- First toothed piece of a micro servo's gear train; it sits on the motor's shaft. Heights count from the motor's front face.
- Shaft: 0.6 mm dia., ends at 2.4. A straight knurl of eight ridges, 0.65 across, runs from 0.6 to 1.4.
- Driven wheel: 20 teeth, module 0.15, 20-degree pressure angle, cut with a profile shift of -0.2. Its axis is 2.195 away and its teeth lie between 1.6 and 2.3.
- That wheel's own smaller teeth, below it, come within 1.32 of the shaft's axis.
- The deck round the shaft has a 2.8 hole.
- Wanted ratio: 20:9.
- Torque up to 0.22 mN m with the motor stalled; free speed 62,000 rpm.
- Must not slip on the shaft or touch the motor's face.
- 300,000 a year.

Nine teeth at module 0.15 are only 1.07 mm across at their roots, so the question is how to hold them on a 0.6 mm shaft. I bore the pinion right through. The shaft then supports the teeth along their whole length, with 0.24 mm of plastic between bore and root.

That thin ring shouldn't also take the knurl's spread. A hub 2.0 across and 1.3 high sits below the teeth and grips the ridges; the bore is 0.588, a light press on the plain shaft. The hub stays clear of the neighbouring teeth at 1.32.

The piece is 2.3 long and starts 0.1 above the motor, so it ends level with the shaft. A flared mouth leads the shaft in.

With a trace of grease, acetal runs well enough against an acetal wheel, and it moulds such teeth complete. The gate is on the hub's rim, where the 2.8 hole leaves 0.4 mm for its scar. The teeth are shifted out by 0.2 to match the wheel, and their gaps end in full rounds.

CAD program (CadQuery, mm):

```python
"""Motor pinion. Bored through, so that the shaft carries the teeth; the hub below them grips the knurl.
The piece stands on z = 0, which is 0.1 above the motor's face. WELL_Z, TIERS, WHEEL_Z and PINION_Z count from the servo's bottom, where that face is at 12.7."""

import math
import cadquery as cq


def step(point, distance, angle):
    """The point that lies at a distance and an angle from another."""
    return (point[0] + distance * math.cos(math.radians(angle)), point[1] + distance * math.sin(math.radians(angle)))


LIGHT_GRIP = 0.012
LEAD_IN = 0.2
MESHES = [  # module, teeth of pinion and wheel, their addenda in modules, width
    (0.15, 9, 20, 1.1, 1.05, 0.7),
    (0.15, 9, 31, 1.1, 1.05, 0.7),
    (0.15, 9, 31, 1.1, 1.05, 0.75),
    (0.25, 7, 17, 1.0, 1.0, 1.05),
    (0.25, 7, 17, 1.0, 1.0, 2.35),
]
MODULES, PINIONS, WHEELS, PINION_ADDENDA, WHEEL_ADDENDA, FACES = zip(*MESHES)
PRESSURE_ANGLE = 20
SHIFT = 0.2
PINION_ROOT_ROOM = 0.1
WELL_Z = 13.4
WHEEL_GAP = 0.1
TIERS = [WELL_Z + WHEEL_GAP * k + sum(FACES[1:k]) for k in range(1, 5)]
WHEEL_Z = [TIERS[1], *TIERS]  # the first is the wheel driven here; it sits one tier up, as its own smaller teeth are below it
MOTOR_SHAFT_D = 0.6
PINION_HUB_D = 2.0
PINION_HUB_H = 1.3
PINION_Z = 12.8


def gear_outline(module, teeth, shift, addendum, dedendum):
    """Involute teeth about the origin, the first on +X. Each gap ends in one full round, which runs into both flanks."""
    alpha = math.radians(PRESSURE_ANGLE)
    pitch_r = module * teeth / 2
    base_r, tip_r, root_r = pitch_r * math.cos(alpha), pitch_r + module * (addendum + shift), pitch_r - module * (dedendum - shift)

    def half_tooth(r):
        pressure = math.acos(min(base_r / r, 1))
        return math.degrees((math.pi / 2 + 2 * shift * math.tan(alpha)) / teeth + math.tan(alpha) - alpha - math.tan(pressure) + pressure)

    def flank(r, side, turn):
        return step((0, 0), r, turn + side * half_tooth(r))

    half_gap = math.radians(180 / teeth - half_tooth(base_r))
    round_r = root_r * math.cos(half_gap) / (1 - math.sin(half_gap))
    radial = base_r - round_r > module / 20  # a straight piece lies between the round and the involute
    start_r = base_r if radial else round_r
    middle_r = (2 * start_r + tip_r) / 3
    outline = cq.Workplane("XY").moveTo(*flank(round_r, -1, 0))
    for k in range(teeth):
        middle = 360 * k / teeth
        if radial:
            outline = outline.lineTo(*flank(base_r, -1, middle))
        outline = (
            outline.threePointArc(flank(middle_r, -1, middle), flank(tip_r, -1, middle))
            .threePointArc(step((0, 0), tip_r, middle), flank(tip_r, 1, middle))
            .threePointArc(flank(middle_r, 1, middle), flank(start_r, 1, middle))
        )
        if radial:
            outline = outline.lineTo(*flank(round_r, 1, middle))
        outline = outline.threePointArc(step((0, 0), root_r, middle + 180 / teeth), flank(round_r, -1, middle + 360 / teeth))
    return outline.close()


def pinion_outline(mesh):
    return gear_outline(MODULES[mesh], PINIONS[mesh], SHIFT, PINION_ADDENDA[mesh], WHEEL_ADDENDA[mesh] + PINION_ROOT_ROOM)


length = WHEEL_Z[0] + FACES[0] + WHEEL_GAP - PINION_Z
hub = cq.Workplane("XY").circle(PINION_HUB_D / 2).extrude(PINION_HUB_H)
result = (
    pinion_outline(0)
    .extrude(length)
    .union(hub)
    .faces("<Z")
    .workplane(origin=(0, 0, 0))
    .cskHole(MOTOR_SHAFT_D - LIGHT_GRIP, MOTOR_SHAFT_D + 2 * LEAD_IN, 82)
)
```
